- Carries a rubber blade that wipes the panel behind a robot's brush, over a width of 1300 mm.
- Datum: the rear face of a beam, y 0 with y rearward; x 0 in the middle; z 0 on the glass.
- Five blocks behind the beam, each 20 wide, have flat undersides at z 45, with M4 threads at y 7, x 0, ±291 and ±582.
- Blade: 3 mm rubber. Its front face meets z 45 at y 15.5 and leans 13 degrees, lower edge rearward. M4 screws every 90 mm clamp it, 14 mm down that face, under a strip 20 wide.
- The blade is changed from behind, with one tool.
- Hard parts stay at least 15 mm above the glass.
- If the blade catches, 180 N pull at the glass.
- Always wet; 300 a year.

The blade must be straight over 1300 mm but hangs at only five places, so the section has to be stiff by itself. I have it extruded in 6061-T6, 4 mm thick: a 13 mm top flange under the blocks, a 25 mm leg for the blade, and a 9 mm lip turned forward at the bottom. The lip stiffens the free edge between blocks. Its lowest point is 18.6 mm above the glass. The flange starts 2.5 mm behind the beam: near both ends a screw head stands 2.2 mm out of the beam's rear face and reaches up to z 41.8, 0.8 mm above the flange's underside.

The leg leans by the blade's 13 degrees, and its 25 mm take the 20 mm strip. Fifteen holes of 5.4, 90 apart, hold pressed-in M4 nuts, so a new blade needs only a key from behind.

If the blade catches evenly, 36 N × 45 mm bends the flange at each 20 mm block, about 30 MPa. Caught at one block only, 180 N × 45 mm gives about 150 MPa, or 200 across a screw hole, against a yield of at least 240. A holder folded from 2 mm sheet would yield there: about 610 MPa, three times what 5052-H32 bears. The screws suit the 4 mm: M4 × 10 into the blocks, M4 × 12 for the blade. The inside corners are rounded by only 1 mm, which leaves the 7.6 mm screw heads under the flange 0.7 mm of room. The extrusion needs no bending, so the five holes in the top flange are drilled along with the fifteen in the leg.

The model, in build123d:

```python
"""Squeegee holder. The beam's rear face, the brief's y 0, lies at y = -368 here; x and z are as in the brief."""

import math
from build123d import *

PX = (1, 0, 0)
DOWN = (0, 0, -1)


def polar(radius, angle, centre=(0, 0)):
    return centre[0] + radius * math.cos(math.radians(angle)), centre[1] + radius * math.sin(math.radians(angle))


CLEAR = {3: 3.4, 4: 4.5, 5: 5.5, 6: 6.6}
CLINCH_HOLE = {3: 4.2, 4: 5.4, 5: 6.4}
BEAM_Y = -368
STATIONS = [291 * k for k in range(-2, 3)]  # the screws into the five blocks
WIPER_L = 1300
WIPER_TOP = 45
WIPER_Y = -352.5
WIPER_TILT = 13
WIPER_LEG = 25
WIPER_LIP = 9
WIPER_T = 4  # extruded in 6061-T6; 2 mm sheet would yield where the blade catches at one block
WIPER_R = 1  # more would foul the screw heads under the flange
WIPER_GAP = 2.5  # behind the beam, where screw heads stand 2.2 out of its face
WIPER_XS = [90 * k for k in range(-7, 8)]
WIPER_SCREW_S = 14
HANGER_SCREW_Y = -361


def outline(corners, plane=Plane.XY):
    """A sketch through corners (u, v), or (u, v, radius) where they are rounded."""
    with BuildSketch(plane) as sketch:
        Polygon(*[c[:2] for c in corners], align=None)
        for u, v, radius in [c for c in corners if len(c) > 2]:
            fillet(sketch.vertices().sort_by_distance((u, v, 0))[0], radius)
    return sketch.sketch


def slab(corners, plane, thickness, mode=Mode.ADD):
    extrude(outline(corners, plane), amount=thickness, dir=plane.z_dir, mode=mode)


def rod(points, way, d, length, mode=Mode.ADD):
    with Locations(*[Plane(p, z_dir=way) for p in points]):
        Cylinder(d / 2, length, align=(Align.CENTER, Align.CENTER, Align.MIN), mode=mode)


def drill(points, way, d, depth):
    rod(points, way, d, depth, Mode.SUBTRACT)


def profile(points, t, radii):
    """The section of an extrusion that lies to the left of the line through points; radii: one for each bend, inside and out."""
    ways = [(Vector(*b) - Vector(*a)).normalized() for a, b in zip(points, points[1:])]
    near, far = [], []
    for point, a, b, r in zip(points, ways[:1] + ways, ways + ways[-1:], [0, *radii, 0]):
        shift = Vector(-a.Y - b.Y, a.X + b.X) * (t / (1 + a.dot(b)))
        rounds = (r,) if r else ()
        near.append((*point, *rounds))
        far.append((point[0] + shift.X, point[1] + shift.Y, *rounds))
    return near + far[::-1]


def facet(start, angle, s=0, x=0):
    """The plane of a sloping wall's outer face, s from start toward angle in the y-z plane; its z points out of the wall."""
    return Plane((x, *polar(s, angle, start)), PX, (0, *polar(1, angle + (90 if math.cos(math.radians(angle)) > 0 else -90))))


def on_facet(plane, xs, height=0):
    return [plane.from_local_coords((x, 0, height)) for x in xs]


WIPER_FACE = facet((WIPER_Y, WIPER_TOP), WIPER_TILT - 90, WIPER_SCREW_S)

corner = (WIPER_Y, WIPER_TOP)
heel = polar(WIPER_LEG, WIPER_TILT - 90, corner)
with BuildPart() as part:
    slab(profile([polar(-WIPER_LIP, WIPER_TILT, heel), heel, corner, (BEAM_Y + WIPER_GAP, WIPER_TOP)], WIPER_T, [WIPER_R] * 2), Plane.YZ.offset(-WIPER_L / 2), WIPER_L)
    drill([(x, HANGER_SCREW_Y, WIPER_TOP) for x in STATIONS], DOWN, CLEAR[4], WIPER_T)
    drill(on_facet(WIPER_FACE, WIPER_XS), -WIPER_FACE.z_dir, CLINCH_HOLE[4], WIPER_T)

result = part.part
```
